On each journal of a belt pulley, a ball bearing must stand at a set distance from the belt's guide washer. Design the part between them.

From the washer's outer face, the bearing's inner ring begins at 13.5 mm. The journal is 25.01 mm in diameter. The inner ring measures 32 mm outside, and the part must not touch the outer ring or the seal. A screw hole crosses the housing beside the journal; its nearest edge passes 15.25 mm from the axis. The bearing is pressed on until the stack is tight, and the part turns with the pulley at up to 600 rpm. The belt's radial load passes through the journal, not through this part. Needed: 2,000 a year, four to an axis.

Only its length really matters, because it places the bearing and keeps the washer seated. A plain ring turned from 11SMnPb30 bar does this. It is stiff enough to take the pressing force, and quick to part off and face to 13.5 mm.

The outside is 30 mm. That is 2 mm less than the inner ring, so the end face bears on that ring alone. It also leaves 0.25 mm to the screw hole that passes 15.25 mm from the axis.

The bore is 25.1 mm, which slips over the journal without a press; only the bearing needs the tight fit. The wall is 2.45 mm. Chamfers of 0.3 mm at all four edges ease assembly and keep burrs off the two faces that set the position. It is blackened against rust.

CAD program (build123d, mm):

```python
"""Bearing spacer."""

from build123d import *

EDGE = 0.5  # lead-in chamfer
PULLEY_W = 41
BEARING_X = 37
WASHER_T = 3
SPACER_D = 30
SLIP_D = 25.1
SPACER_L = BEARING_X - PULLEY_W / 2 - WASHER_T


def contour(z, *steps, edge=EDGE, bore=False):
    """Radius and z of a turned contour from its (diameter, length) steps, with the outer edges chamfered."""
    way, points = -1 if bore else 1, []
    for k, (d, length) in enumerate(steps):
        start, end = (j < 0 or j == len(steps) or way * (d - steps[j][0]) > 2.5 * edge for j in (k - 1, k + 1))
        points += [(d / 2 - way * edge, z), (d / 2, z + edge)] if start else [(d / 2, z)]
        z += length
        points += [(d / 2, z - edge), (d / 2 - way * edge, z)] if end else [(d / 2, z)]
    return points


def half_section(outside, inside=None):
    """The face that is revolved about z."""
    inside = inside or [(0, outside[0][1]), (0, outside[-1][1])]
    with BuildSketch(Plane.XZ) as section:
        Polygon(*outside, *inside[::-1], align=None)
    return section.sketch


def spacer_contours(length):
    return contour(0, (SPACER_D, length), edge=0.3), contour(0, (SLIP_D, length), edge=0.3, bore=True)


with BuildPart() as spacer:
    revolve(half_section(*spacer_contours(SPACER_L)), Axis.Z)

result = spacer.part
```
